The rear mount of a finger actuator must also measure its thrust, 75 N with peaks of 90 N, pushing and pulling. Take z forwards from the mount's rear end. The hand's M2.5 screw enters 2.5 mm there. The actuator has a 6.65 mm bore with a floor at z = 3.9; a ring nut of 4.7 mm bore, opening to 5.7 mm at its front, presses forwards at z = 2.9. A slot 2.8 mm wide leads on through the floor at one side, for the gauges' flat lead, and must also stop the part from turning. Silicon strain gauges are bonded on the front side, where they need a flat face. Bending must stay elastic and repeatable from -15 to 60 C. The rod's end is up to 87.5 mm away and may see 1 N sideways. We need 1,500 a year.

The part is a spring, so I want a steel that hardens and does not rust: 420 stainless, turned, given a milled key and hardened to 44 HRC.

A centre boss, 4.4 mm in diameter, takes the M2.5 thread and passes the ring nut with 0.15 mm all round. It stands on a diaphragm 0.7 mm thick, whose rim is clamped between nut and floor. All thrust therefore crosses the free ring between boss and rim, 0.65 mm wide. At 90 N it bends to 6 x 90 x 0.325 / (2π x 2.2 x 0.7²) = 26 MPa, about 130 microstrain. That is small for steel, but silicon gauges can read it.

A 0.2 mm fillet eases the boss's foot. The front face is flat inside a 5.7 mm recess for the gauges. A key, 2.6 mm wide and 0.6 mm long, enters the slot.

The weakness is side load: 1 N at the rod's end, 84 mm from the diaphragm, loads the ring with 84 / (π x 2.2²) = 5.5 N/mm and bends it to about 22 MPa, so the hand's pins must turn freely.

The part in CadQuery (millimetres):

```python
"""Force sensor. A hardened diaphragm whose centre boss is the rear mount, M2.5; the hand pins both ends of the actuator. Its rim has a key"""

import cadquery as cq

EDGE = 0.1
SENSOR_D = 6.6
SENSOR_L = 3.9
SENSOR_BORE = 5.7
SENSOR_KEY_L = 0.6
SENSOR_KEY_Z = 1.3
BOSS_D, BOSS_L, BOSS_FILLET, DIAPHRAGM_T = 4.4, 2.9, 0.2, 0.7  # the boss alone stands out behind the actuator's rear face, by 0.3
BASE_D, BASE_PITCH, BASE_THREAD_L, BASE_HOLE_L = 2.5, 0.45, 2.5, 3.2  # rear mount, a blind M2.5


floor, end = BOSS_L + DIAPHRAGM_T, SENSOR_L + SENSOR_KEY_L
sensor = (
    cq.Workplane("XZ")
    .moveTo(0, 0)
    .lineTo(BOSS_D / 2 - EDGE, 0)
    .lineTo(BOSS_D / 2, EDGE)
    .lineTo(BOSS_D / 2, BOSS_L - BOSS_FILLET)
    .tangentArcPoint((BOSS_FILLET, BOSS_FILLET), relative=True)
    .lineTo(SENSOR_D / 2, BOSS_L)
    .lineTo(SENSOR_D / 2, end)
    .lineTo(SENSOR_BORE / 2, end)
    .lineTo(SENSOR_BORE / 2, floor)
    .lineTo(0, floor)
    .close()
    .revolve(360, (0, 0, 0), (0, 1, 0))
)

# the rim is cut back to SENSOR_L, except at the key
key = (
    cq.Workplane("XY", origin=(-SENSOR_D / 2, 0, SENSOR_L))
    .box(SENSOR_D, 2 * SENSOR_KEY_Z, SENSOR_KEY_L, centered=(True, True, False))
)
rim_cut = (
    cq.Workplane("XY", origin=(0, 0, SENSOR_L))
    .circle(SENSOR_D)
    .extrude(SENSOR_KEY_L)
    .cut(key)
)

result = (
    sensor.cut(rim_cut)
    .faces("<Z")
    .workplane(origin=(0, 0, 0))
    .cboreHole(BASE_D - BASE_PITCH, BASE_D, BASE_THREAD_L, depth=BASE_HOLE_L)
    .faces("<Z")
    .edges(cq.selectors.RadiusNthSelector(0))
    .chamfer(EDGE)
)
```
